If a robot's first axis runs away, a sliding dog in a trough is driven against a crushable damper. This part closes one end of the trough and backs the damper.

1. The trough has two upright side plates, 72 mm apart inside and 118 mm high, on a flat foot plate. The side plates run 26 mm past the damper's back.
2. The damper is 70 mm in diameter. Its axis lies 80 mm above the foot plate, midway between the sides, and it has an M12 stud 16 mm long.
3. The damper pushes with 85 kN along its axis while it crushes. It is replaced after a hit, so it must come off by hand tools.
4. The part itself must not yield.
5. 120 are needed a year.

A flat plate welded in on three edges is enough. It is laser-cut from 20 mm S235, 72 wide to fill the trough and 118 high to end level with its sides. The damper's top edge, at 115 mm, is then fully backed.

Thickness comes from bending between the side plates. The damper presses on a disc, so each half of the 85 kN acts about 15 mm from the middle and 21 mm from its side plate: the moment is 42,500 × 21 = 893 N m. It bears only between 45 and 115 mm up. If the load spreads 20 mm further down, 93 mm of height carries it, or 81 mm across the tapped hole. That gives 165 MPa, under three quarters of the 225 MPa at which 20 mm S235 yields. Shear in the plate along its three welded edges is only 14 MPa.

One M12 thread goes right through, 80 mm above the foot. The 16 mm stud screws in fully without coming out at the back, and a crushed damper unscrews. The corners stay square to fit the trough.

CAD program (FreeCAD, mm):

```python
"""J1 stop end, drawn lying flat: y is the height above the foot plate, and the damper bears on the face at z = 0."""

import FreeCAD as App
import Part
from FreeCAD import Vector

J1_DAMPER_STUD = (12, 16)
DOG_T = 70
TROUGH_W = DOG_T + 2
TROUGH_H = 118
TROUGH_END_T = 20
J1_DAMPER_V = 80

plate = Part.makeBox(TROUGH_W, TROUGH_H, TROUGH_END_T, Vector(-TROUGH_W / 2, 0, -TROUGH_END_T))
hole = Part.makeCylinder(J1_DAMPER_STUD[0] / 2, TROUGH_END_T + 2, Vector(0, J1_DAMPER_V, -TROUGH_END_T - 1))

result = plate.cut(hole)
Part.show(result)
```
